- One of two feet that hold an outdoor electrical cabinet above a flat concrete plinth. Sizes are from the cabinet's middle, its front and the plinth.
- The body above is 750 mm deep. The 14 mm holes in its 2 mm floor lie 206 mm from the middle, at 21, 80, 670 and 729 mm from the front. Sill and rear wall stand at the floor's front and rear edges.
- Air slots in the floor's rear half leave only the band from 169 to 246 mm free.
- Four M12 anchors hold the cabinet by lugs 64 mm long, which meet each foot's outer face at 235 mm, centred 62 mm from its ends.
- Under the left side a 38 mm conduit crosses at 300 mm from the front, 85 mm up, sloping 18 degrees. It then turns up on a 70 mm radius into a gland hanging 26 mm below the floor.
- Load: 3.3 kN down, or 1.1 kN up.
- Rain, -40 to +40 °C; paint may not be relied on. 400 a year.

The foot has to carry 3.3 kN, let air and a conduit past, and last outdoors without paint. An S235 channel, 140 x 58 x 6 mm, does this. It is not a stock section: rolled channel of this height has flanges of 8 to 10 mm, and folded channel has round corners where the lugs are welded. So web and flanges are sawn from 6 mm flat bar, welded through along both corners, and drilled. It is galvanised after its lugs are welded on, so the welds are covered too.

The back stands at 235 mm and the flanges point inwards to 177 mm, so neither row of air slots is covered. The height must exceed 19 + 70 + 26 = 115 mm for the conduit's turn; 140 mm leaves 25 mm.

The floor bolts sit 26 mm from the web's middle. At the ports the web bends by 3300 x 26 / (650 x 6² / 6) = 22 MPa, little for this steel. The end bolts, 21 mm from each end, lead uplift into sill and rear wall rather than into the thin floor.

Each 50 mm port leaves about 4 mm round the sloping conduit. There are two, mirrored about mid-length, so one piece serves left and right. The lower flange has two 14 mm holes.

The model, in FreeCAD:

```python
"""Foot. Channel, its back on x = 0 and its flanges toward +x.

y = 0 is its mid-length, and z = 0 its mid-height, 70 mm above the plinth.
"""

import FreeCAD as App
import Part
from FreeCAD import Vector

DEPTH = 750
FOOT_H, FOOT_W, FOOT_T, FOOT_X = 140, 58, 6, 235  # FOOT_X: the channel's back
FOOT_BOLT_X, FOOT_BOLT_IN, END_BOLT_IN = 206, 80, 21  # the end bolts lead the wind's uplift into sill and rear wall
FOOT_BOLT_YS = (END_BOLT_IN, FOOT_BOLT_IN, DEPTH - FOOT_BOLT_IN, DEPTH - END_BOLT_IN)
FOOT_HOLES = [(FOOT_X - FOOT_BOLT_X, y - DEPTH / 2, s * FOOT_H / 2) for s, ys in ((1, FOOT_BOLT_YS), (-1, FOOT_BOLT_YS[1:-1])) for y in ys]
FOOT_PORT_Y, FOOT_PORT_Z, FOOT_PORT_D = 300, 85, 50  # the conduit's way through the foot
CLEAR = {4: 4.5, 6: 6.6, 8: 9, 10: 11, 12: 14, 16: 17.5}  # clearance holes

# flanges as thick as the web
foot = Part.makeBox(FOOT_W, DEPTH, FOOT_H, Vector(0, -DEPTH / 2, -FOOT_H / 2))
foot = foot.cut(Part.makeBox(FOOT_W, DEPTH, FOOT_H - 2 * FOOT_T, Vector(FOOT_T, -DEPTH / 2, FOOT_T - FOOT_H / 2)))

holes = [Part.makeCylinder(CLEAR[12] / 2, 2 * FOOT_T, Vector(x, y, z - FOOT_T)) for x, y, z in FOOT_HOLES]
ports = [
    Part.makeCylinder(FOOT_PORT_D / 2, FOOT_T, Vector(0, s * (DEPTH / 2 - FOOT_PORT_Y), FOOT_PORT_Z - FOOT_H / 2), Vector(1, 0, 0))
    for s in (-1, 1)
]
foot = foot.cut(holes + ports)

result = foot.removeSplitter()
Part.show(result)
```
